Inside a robot joint, a bundle of wires twists as the joint turns. This part holds the end that must stand still, above the circuit board. Datum: the joint's axis.

- Four pillars, 50 mm from the axis at 45°, 135°, 225° and 315°, end 8 mm above the board in M3 threaded holes. More pillars screw into them from above by M3 studs.
- A slit rubber bush holds the wires on the axis. Its seat is 15.5 mm across when free, and must be squeezed to 15 mm to grip them. It lets go at about 20 N.
- Plugs rise up to 17 mm above the board. They keep at least 16 mm from the axis and 9 mm from the diagonals through the pillars.
- Plugs are mated with this part in place.
- Dry, enclosed space.
- 7,500 a year.

Some plugs stand taller than the pillars, so a full disc is out. The plate is a cross: four arms, 7 mm wide, run along the diagonals and leave the quadrants open for plugs and fingers. The nearest plug stays more than 5 mm from an arm.

In the middle a ring, 22 mm across, surrounds the 15 mm hole for the bush. Radii of 3 mm join it to the arms.

The bush slips at 20 N, so the plate never sees more. Two crossing strips of 100 mm share that load. Held at both ends, each sees 10 × 100 / 8 = 125 Nmm, which is 107 MPa in a 7 × 1 mm section. 5052-H32 yields near 190 MPa, so 1 mm is enough.

At 7,500 a year the outline and all five holes are blanked from sheet. The upper pillars' M3 studs pass through the 3.2 mm holes, and so clamp the arms.

CAD program (build123d, mm):

```python
"""Large wire plate."""

import math
from build123d import *

BAND_LAP = 1.2
BAND_PLAY = 0.1
SEAL_W = 4
PRELOAD_H = 0.6
SETTING_T = 0.8
SHIELD_T = 1
WHEEL_T = 1.5
WHEEL_GAP = 1.1
SHIM_T = 0.5
LINING_T = 0.5
PIN_HEAD = 3
VENT_D = 3
VENT_LAP = 0.25
HEAD_L = 12
HEAD_H = 3
HEAD_GAP = 0.5
HEAD_LAP = 4
HUB_H = 6
HUB_STEP = 0.4
GUARD_GAP = 0.6
WIRE_EYE_R = 11
STANDOFF = 8
POST_HOLE_D = 3.2
BOARD_T = 1.6
WIRE_PLATE_T = 1
PLUG_KINDS = {"port bus": "Bus", "shaft bus": "Bus", "motor encoder": "Signal", "output encoder": "Signal", "brake": "Brake"}


class Module:
    """Levels that follow from a module's sizes."""

    def __init__(self):
        self.seat_z = self.gear_z + self.gear_h
        self.floor_z = self.seat_z + self.bulkhead
        self.shoulder_z = self.rear_z + self.bearing_w + PRELOAD_H
        self.nose_z = self.rear_z - 0.5 - SEAL_W
        self.sleeve_z = self.stator_z + self.stack + 0.5
        self.deck_z = self.sleeve_z + self.end_turn
        self.clip_z = self.sleeve_z + 2
        self.wave_z = self.clip_z + self.clip_t + SETTING_T
        self.wheel_z = self.deck_z + PIN_HEAD + WHEEL_GAP
        self.shield_z = self.wheel_z - LINING_T - SHIM_T - SHIELD_T
        self.flat_z = self.shield_z + SHIELD_T / 2
        self.top_clip_z = self.wheel_z + WHEEL_T + LINING_T + SHIM_T
        self.ring_z = self.top_clip_z + self.clip_t + self.clip_land
        self.shaft_top = self.plate_z - HEAD_H - HEAD_GAP
        self.plate_top = self.plate_z + self.plate_t
        self.disc_z = self.plate_top + HEAD_H + HEAD_GAP
        self.board_z = self.plate_top + STANDOFF
        self.board_top = self.board_z + BOARD_T
        self.wire_plate_z = self.board_top + STANDOFF
        self.cap_boss_z = self.wire_plate_z + WIRE_PLATE_T + self.top_standoff
        self.head_r = self.ring_r - HEAD_LAP + HEAD_L / 2
        self.hub_r = self.bush_r - HUB_STEP
        self.guard_r = self.tooth_r + GUARD_GAP
        self.tube_bore, self.tube_top = self.tube_r - self.tube_wall, self.disc_z + HUB_H
        self.band_r = self.r - self.slide_t - self.band_t
        self.band_z = self.rim_t - BAND_LAP + BAND_PLAY
        self.band_w = self.foot_z + BAND_LAP - BAND_PLAY - self.band_z
        self.vent_r = self.pin_r + (self.pin_d + VENT_D) / 2 - VENT_LAP
        self.port = Plane((self.port_x, 0, self.port_z), (0, 0, 1), (1, 0, 0)).location


class Large(Module):
    name = "Large"
    r, port_z, port_x, foot_z, blend = 59, 70, 66, 8.5, 6
    rim_z, rim_slope, top_z, cap_taper, cap_edge, crown = 109, 23, 145, 2.5, 12, 2
    post_r, posts, dowel_posts = 50, (45, 135, 225, 315), (90, 240)
    rim_t, screw, bolt_r, bolt_length, twist, align_angle = 4, 4, 51.5, 12, 11, 90
    bolts = [group + 30 * k for group in (0, 180) for k in range(-2, 3)]
    slide_t, band_t, band_stretch = 0.8, 1.4, 0.7
    # The inside: size 25 gear, 76 mm motor, 6805 bearings
    wall, bulkhead, pilot_r, neck_r, hub_z, port_floor_r, port_deep, window_r = 3.2, 4.5, 47, 45, -12, 58, 27, 16
    gear_z, gear_h, gear_r, spline_r, spline_h, mesh_r, race_r, roller, brim_t, ring_h = 8, 34, 55, 42.5, 10, 31.4, 44.5, 3, 3.3, 22
    gear_bolt_r, gear_bolts, output_bolt_r, output_bolts, gear_screw, oring, brim_oring = 51, 12, 38.5, 12, 30, (66, 1.5), (92, 1.5)
    bearing, journal_r, bearing_r, bearing_w, inner_ring_r, seal_r, rear_z = 6805, 12.5, 18.5, 7, 14.4, 14, 37.5
    bore_r, cam_r, rotor_seat_r, ring_seat_r, groove_r, clip_t, tube_r, tube_wall = 9.5, 15, 12, 11, 11.45, 1.2, 9, 1.5
    stator_r, stator_z, stack, end_turn, rotor_r, sleeve_r = 38, 53.5, 20, 5, 21.5, 41.5
    pin_r, solenoid_r, pin_angle, plate_z, plate_t, plate_r, ring_r = 43.5, 44.5, 180, 96, 4, 54.2, 22
    lining_r, wave_r, wave_t, wave_newtons, clip_land = 17, 15.5, 0.5, 150, 2
    pin_d, pin_shank, pin_head_d, pin_boss = 6, 18, 14, 10
    teeth, wheel_hub_r, tooth_r, tooth_root, tooth_tip, tooth_blend = 3, 18, 43, 11, 3, 18
    way_r, way_w, wire_d, lane, phase_d, heat_at, top_standoff, bush_r = 48, 13, 2.4, 2.5, 2, (30, 298), 12, 9
    plugs = {"port": (32, 0), "port bus": (25, 0), "shaft": (25, 180), "shaft bus": (18, 180), "wrist": (33, 180), "motor": (34, 270),
             "motor encoder": (38, 110), "output encoder": (38, 72), "brake": (38, 158)}
    plug_kinds = {"port": "Power", "shaft": "Power", "wrist": "Slim", "motor": "Motor", **PLUG_KINDS}
    rated, peak, motor_nm, amps, frame = 108, 150, (1.5, 2.2), 13, 25
    grams = {"spline": 190, "inner": 400, "outer": 440, "flexspline": 110, "cam": 62, "flex bearing": 70, "stator": 560, "rotor": 170, "motor ring": 16,
             "wave washer": 3, "preload spring": 1.2}


LARGE = Large()
DOWN = (Align.CENTER, Align.CENTER, Align.MAX)
CUT = Mode.SUBTRACT


def at(r, angle, z=0):
    """A place at a radius and an angle, with its x pointing outward."""
    return Rot(0, 0, angle) * Pos(r, 0, z)


def around(r, angles, z=0):
    return [at(r, angle, z) for angle in angles]


def drill(places, d, depth=None):
    with Locations(*places):
        Cylinder(d / 2, depth, align=DOWN, mode=CUT) if depth else Hole(d / 2)


j = LARGE

with BuildPart() as plate:
    with BuildSketch() as outline:
        Circle(WIRE_EYE_R)
        with Locations(*around(j.post_r / 2, j.posts)):
            SlotCenterToCenter(j.post_r, 7)
        fillet([v for v in outline.vertices() if abs(math.hypot(v.X, v.Y) - WIRE_EYE_R) < 0.01 and abs(v.Y) > 0.01], 3)
    extrude(amount=WIRE_PLATE_T)
    Hole(j.tube_bore)
    drill(around(j.post_r, j.posts), POST_HOLE_D)

result = plate.part
```
